Each jaw of a beam gripper needs a sliding body that joins its guide, its drive screw and its two hooks.

Datum: the drive screw's axis; x points outward, z up. Two guide blocks sit on top, 30 mm above the axis, at x = −140 and 0, each with four M10 threads on 60 × 60 mm, 17 mm deep. The screw is 24 mm across and runs on past the outer end. Its nut enters from the inner end. Its body is 32 mm across and its flange 57 mm, with four M5 screws on a 46 mm circle. A hook plate bolts to each side with three M12 screws, at x = −50, 0 and 50.

At full opening the outer end, at x = 75, meets a fixed stop. The inner end must stay within x = −195. The hooks may bring 4.9 kN down, and the grip 3 kN outward, 330 mm below the axis. Forty a year.

Everything meets in one body, so a solid block is simpler than a weldment and keeps the faces square. It is bright S235 flat bar, 90 × 60 mm, sawn a little long, milled at the inner end to a length of 260 mm and blackened. The bar's own faces seat the guide blocks and the hooks. The milled end holds the nut's flange square to the screw, which a sawn one would not. A jig places all the holes.

The block runs from x = −185 to 75, past all the guide blocks' screws and out to the stop. The 60 mm height covers the nut's 57 mm flange. Eight 11 mm holes go right through, so long M10 screws reach the guide blocks from below.

The screw's bore is 32.5 mm, through the full length. Those M10 holes pass it with 8 mm of steel between. The 90 mm width gives the hook screws threads 18 mm deep, and even their tap drills stop over 5 mm short of the bore.

CAD program (CadQuery, mm):

```python
"""Jaw carrier."""

import cadquery as cq

CLEAR = {3: 3.4, 4: 4.5, 5: 5.5, 6: 6.6, 8: 9, 10: 11, 12: 13.5, 16: 17.5, 20: 22, 24: 26}
PITCH = {3: 0.5, 4: 0.7, 5: 0.8, 6: 1, 8: 1.25, 10: 1.5, 12: 1.75, 16: 2, 20: 2.5}
SIDES = (-1, 1)


def grid(xs, ys):
    return [(x, y) for x in xs for y in ys]


def square(half_x, half_y, at=(0, 0)):
    return grid((at[0] - half_x, at[0] + half_x), (at[1] - half_y, at[1] + half_y))


BLOCK_HOLE = 30
HEAD_X = 435
CARRIER, CARRIER_X, JAW_STROKE, HOOK_BOLTS = (260, 90, 60), 220, 140, (-50, 0, 50)
JAW_BLOCKS = grid((-140, 0), [0])  # the peak grip loads each with 7 kN, and the hooks' load with 2.5 kN; the static rating is 103 kN
CARRIER_OUT = HEAD_X - JAW_STROKE - CARRIER_X
CARRIER_IN = CARRIER_OUT - CARRIER[0]
NUT_D = 32
NUT_BOLTS = cq.Workplane().polarArray(46 / 2, 45, 360, 4).vals()
RIGHT = (1, 0, 0)
LEFT = (-1, 0, 0)
BACK = (0, 1, 0)
CENTRE = [(0, 0)]


def blind_taps(body, d, depth, points, plane):
    """Tapped holes under a plane, with the tap drill three pitches deeper."""
    return (
        body.copyWorkplane(cq.Workplane(plane))
        .pushPoints(points)
        .cboreHole(round(d - PITCH[d], 1), d, depth, depth + 3 * PITCH[d])
    )


def block_holes(centres):
    return [p for at in centres for p in square(BLOCK_HOLE, BLOCK_HOLE, at)]


length, width, height = CARRIER
nut_end = cq.Plane((CARRIER_IN, 0, 0), BACK, LEFT)

carrier = (
    cq.Workplane("XY", origin=(CARRIER_IN + length / 2, 0, 0))
    .box(length, width, height)
    .copyWorkplane(cq.Workplane("XY", origin=(0, 0, height / 2)))
    .pushPoints(block_holes(JAW_BLOCKS))
    .hole(CLEAR[10])
    .copyWorkplane(cq.Workplane(nut_end))
    .pushPoints(CENTRE)
    .hole(NUT_D + 0.5)
)
carrier = blind_taps(carrier, 5, 13, NUT_BOLTS, nut_end)
for s in SIDES:
    side = cq.Plane((0, s * width / 2, 0), RIGHT, (0, s, 0))
    carrier = blind_taps(carrier, 12, 18, grid(HOOK_BOLTS, [0]), side)

result = carrier
```
